Four small slip clutches in each robot arm are set by a nut that presses their springs, so 400 a year are needed. It runs on an M10 x 0.75 shaft, has 4 mm of height, and bears on either disc springs of 10.2 mm bore with 230 N or a wave spring with flat shim ends, 18 mm across, with 41 N. Round it is a drum with a 20.6 mm bore and one 3 mm hole level with the nut's middle. Through that hole the fitter must hold the nut with a pin while the shaft is turned, and afterwards lock it so that the setting stays. Grease is present throughout.

The nut is a turned C45 ring, 18 mm across and 4 mm high. That is as wide as the wave spring, whose flat end bridges the nut's four slots, and leaves 1.3 mm to the drum all round.

Four slots, 3 mm wide and 2 mm deep, take the pin through the drum's hole. The fitter holds one slot and turns the shaft. A quarter turn, from slot to slot, moves the nut 0.19 mm, which is fine enough for setting springs.

Friction on a greased thread would not keep the setting, so an M2 thread runs in from the rim to the bore, midway between two slots and at half height. Its set screw, 4 mm long, ends flush with the rim and clamps on the shaft's thread. It comes round to the same hole in the drum, so setting and locking both need only that one opening.

CAD program (FreeCAD, mm):

```python
"""Clutch nut."""

import math
import FreeCAD as App
import Part
from FreeCAD import Vector

CLUTCHES = {"Large": dict(washer=(31, 18), lugs=(6, 6.4), rim=(31, 23), shank=14, thread=(12, 1), journal=12, nut=22),
            "Small": dict(washer=(20, 13), lugs=(4, 4.8), rim=(29.5, 21.5), shank=12, thread=(10, 0.75), journal=8, nut=18)}
LOCKNUT_H, LOCKNUT_SLOT = 4, (3, 2)  # as DIN 981, KM 1 and KM 0
LOCK_SCREW, LOCK_SCREW_ANGLE = (2, 4), 45  # a brass-tipped set screw between two slots locks the nut on its thread


def polar(r, degrees):
    return r * math.cos(math.radians(degrees)), r * math.sin(math.radians(degrees))


size = "Small"

r, (width, depth) = CLUTCHES[size]["nut"] / 2, LOCKNUT_SLOT
part = Part.makeCylinder(r, LOCKNUT_H)
slot = Part.makeBox(2 * depth, width, LOCKNUT_H, Vector(r - depth, -width / 2, 0))
for i in range(4):
    part = part.cut(slot.rotated(Vector(0, 0, 0), Vector(0, 0, 1), 90 * i))
part = part.cut(Part.makeCylinder(CLUTCHES[size]["thread"][0] / 2, LOCKNUT_H))

# from the axis out through the rim
part = part.cut(Part.makeCylinder(LOCK_SCREW[0] / 2, r + 1, Vector(0, 0, LOCKNUT_H / 2),
                                  Vector(*polar(1, LOCK_SCREW_ANGLE), 0)))

result = part
Part.show(result)
```
